The back of a robot's hand holds eight small servos and their leads, and needs a cover that fits left and right hands alike, 40 a year. From the wrist's pitch axis at mid-hand, with y out of the back and z away from the fingertips, the palm is 70 mm wide with fingers at x ±8.75 and ±26.25, the servos, 12.1 mm wide and set 1 mm to one side or the other of their finger's middle, stand up to y 12.7 between z −15 and −71, and the palm's flanks take 2.2 mm screws at y 1.2, z −11 and −43. The wrist bends back by 50° and swings aside by 25°, toward a plate on the forearm at y 17 to 22 whose end stands at z 10, or at z 6 with the wrist swung aside, the fingers spread by 15° from the end of the palm near z −90, and the cover meets only knocks.

One piece can serve both hands if it is symmetrical about mid-hand, so I keep every section alike left and right. It is a PLA shell with a wall of about 2 mm, with a ridge over each finger and furrows between them. Over the middle of each servo its inside stands at about y 15 or more, which leaves room for the leads. Toward the knuckles the furrows are only 3 mm deep. At 4.4 to 5 mm the inside would come down to about y 12 near z −71, over the inner corner of an outer servo, some 0.7 mm into it; at 3 mm it clears that corner by at least 0.5 mm.

Skirts reach down both flanks with 0.2 mm of play on the palm, and the four screws go in from the sides.

At the wrist a notch 54 mm wide reaches to z −14, so the hand can bend back. At 50° its edge clears the forearm's plate by over 4 mm with the wrist straight, and by about 1 mm with the wrist swung fully aside, where a notch to z −12 would run about 0.4 mm into the plate. At the other end V-notches between the fingers and cut corners shape the edge round the knuckles.

It prints standing on the knuckle end. The ridged back is then an upright wall and needs no support beneath it. The skirts do: the cut corners leave their ends 5 to 7 mm above the bed, and each needs support along its whole depth there.

CAD program (build123d, mm):

```python
"""Hand cover."""

import math
from typing import NamedTuple
from build123d import *

X, Y, Z = Vector(1, 0, 0), Vector(0, 1, 0), Vector(0, 0, 1)
BOTH = (1, -1)
PLAY = 0.2
HEADS = {"ISO4762": {3: (5.5, 3, 2.5), 4: (7, 4, 3), 5: (8.5, 5, 4), 6: (10, 6, 5)}, "ISO7045": {2: (4, 1.6, 2)},
         "TAPPING": {2: (3.8, 1.66, 2), 2.2: (4.2, 1.83, 2.2), 2.9: (5.5, 2.41, 3)}}  # across, high, drive
NUTS = {3: (5.5, 2.4, 4), 4: (7, 3.2, 5), 5: (8, 4.7, 6.2), 6: (10, 5.2, 7)}  # nylon-insert nuts: across, hexagon, whole height
WASHERS = {6: (6.4, 12, 1.6)}
INSERTS = {3: 5, 4: 6, 6: 10}
CLEARANCE = {2: 2.4, 2.2: 2.6, 2.9: 3.3, 3: 3.4, 4: 4.5, 5: 5.5, 6: 6.6}


def about(size, middle=0):
    return (middle - size / 2, middle + size / 2)


class Screw(NamedTuple):
    """A screw in a link's frame: it bears at `at`, points along `way`, passes `grip`, and ends in a nut, an insert, plastic or a thread."""
    kind: str
    d: float
    length: float
    at: tuple
    way: Vector
    grip: float
    into: str = "thread"
    sunk: float = 40


def tapper(d, length, at, way, grip, sunk=0):
    return Screw("TAPPING", d, length, at, way, grip, "plastic", sunk)


FINGER_PITCH = 17.5
BACK_SCREWS = [tapper(2.2, 6.5, (s * 36.4, 1.2, z), X * -s, 1.4, 4) for s in BOTH for z in (-11, -43)]
HAND_ROWS = [(8, 36.9, -15, 12, 0.3), (-8, 37.2, -19, 17.5, 0.5), (-32, 37.5, -20.5, 20, 2.8), (-60, 37.5, -20.5, 20, 3), (-88, 37.2, -18, 16, 3)]  # z, half width, skirt, crest, furrow
CUT, KEEP = Mode.SUBTRACT, Mode.INTERSECT
FAR = (-1000, 1000)


def round_space(at, way, d, length):
    return Solid.make_cylinder(d / 2, length, Plane(at, z_dir=way))


def across(axis, place):
    """The sketch plane square to an axis; its coordinates are the other two, in the order x, y, z."""
    return {"x": Plane.YZ.offset(place), "y": Plane.XZ.offset(-place), "z": Plane.XY.offset(place)}[axis]


def pull(sketch, axis, span, mode):
    extrude(sketch, amount=max(span) - min(span), dir={"x": X, "y": Y, "z": Z}[axis], mode=mode)


def prism(axis, span, *outlines, mode=Mode.ADD):
    """Outlines extruded along an axis; a third number rounds a corner."""
    with BuildSketch(across(axis, min(span))) as s:
        for outline in outlines:
            corners = [p[:2] for p in outline]
            clockwise = sum(a[0] * b[1] - b[0] * a[1] for a, b in zip(corners, corners[1:] + corners[:1])) < 0
            Polygon(*(corners[::-1] if clockwise else corners), align=None)
            for u, v, radius in (p for p in outline if len(p) == 3):
                fillet(s.vertices().sort_by_distance((u, v, 0))[0], radius)
    pull(s.sketch, axis, span, mode)


def oblong(u, v, radius):
    return [(u[0], v[0], radius), (u[1], v[0], radius), (u[1], v[1], radius), (u[0], v[1], radius)]


def screw_holes(*screws):
    """Counterbore and clearance hole, then the pilot hole, the insert's seat or the nut's pocket."""
    tools = []
    for s in screws:
        head, clear = head_well(s)[2], CLEARANCE[s.d] / 2
        profile = ([(0, -s.sunk), (head, -s.sunk), (head, 0)] if s.sunk else [(0, 0)]) + [(clear, 0), (clear, s.grip)]
        if s.into == "plastic":
            profile += [(0.39 * s.d, s.grip), (0.39 * s.d, s.length + 1)]
        if s.into == "insert":
            profile += [((s.d + 1) / 2, s.grip), ((s.d + 1) / 2, max(s.length, s.grip + INSERTS[s.d]) + 1.5)]
        place = Plane(s.at, z_dir=s.way)
        tool = Solid.revolve(Face(Wire.make_polygon([(r, 0, z) for r, z in (*profile, (0, profile[-1][1]))])), 360, Axis.Z)
        if s.into == "nut":
            corner = Vector((NUTS[s.d][0] + PLAY) / math.sqrt(3), 0, s.grip)
            deep = NUTS[s.d][1] + 0.5
            tool = tool.fuse(Solid.extrude(Face(Wire.make_polygon([corner.rotate(Axis.Z, 60 * k) for k in range(6)])), Z * deep), round_space((0, 0, s.grip + deep), Z, 2 * nut_well(s)[2], 1.5 * s.sunk + 1))
        tools.append(tool.moved(place.location))
    add(tools, mode=CUT)


def head_well(s):
    return s.at, -s.way, (WASHERS[s.d][1] if s.d in WASHERS else HEADS[s.kind][s.d][0]) / 2 + 0.35


def nut_well(s):
    return s.at, s.way, (NUTS[s.d][0] + PLAY) / math.sqrt(3) + PLAY / 2


def hand_section(z, half, skirt, crest, furrow, wall=0):
    """Across the back of the hand: a ridge over each finger."""
    side, top = (2 * FINGER_PITCH + PLAY, crest - wall) if wall else (half, crest)
    ridge = [(side, top - 7), (side - 2.6, top - 2.2), (1.5 * FINGER_PITCH, top - 1), (FINGER_PITCH, top - 0.5 - furrow), (FINGER_PITCH / 2, top)]
    points = [(x, y, z) for x, y in (*ridge, (0, top - furrow), *((-x, y) for x, y in ridge[::-1]))]
    low = skirt - wall
    return Wire([Edge.make_spline(points, [Y * 6, Y * -6], parameters=list(range(11)), scale=False), *Wire.make_polygon([points[-1], (-side, low, z), (side, low, z), points[0]], close=False).edges()])


with BuildPart() as p:
    add(Solid.make_loft([hand_section(*row) for row in HAND_ROWS]))
    add(Solid.make_loft([hand_section(z + (k == 0) - (k == len(HAND_ROWS) - 1), *row, 1.8) for k, (z, *row) in enumerate(HAND_ROWS)]), mode=CUT)
    prism("x", FAR, [(-30, -95), (30, -95), (30, 7.5, 24), (-24, 7.5, 20)], mode=KEEP)
    prism("y", FAR, *[[(k * FINGER_PITCH - 6, -89), (k * FINGER_PITCH, -82, 1.5), (k * FINGER_PITCH + 6, -89)] for k in (-1, 0, 1)], *[[(s * 27, -89), (s * 39, -80), (s * 39, -89)] for s in BOTH], mode=CUT)  # knuckles
    prism("y", (0, 40), oblong(about(54), (-14, 30), 5), mode=CUT)  # the wrist bends back into this notch
    screw_holes(*BACK_SCREWS)

result = p.part
```
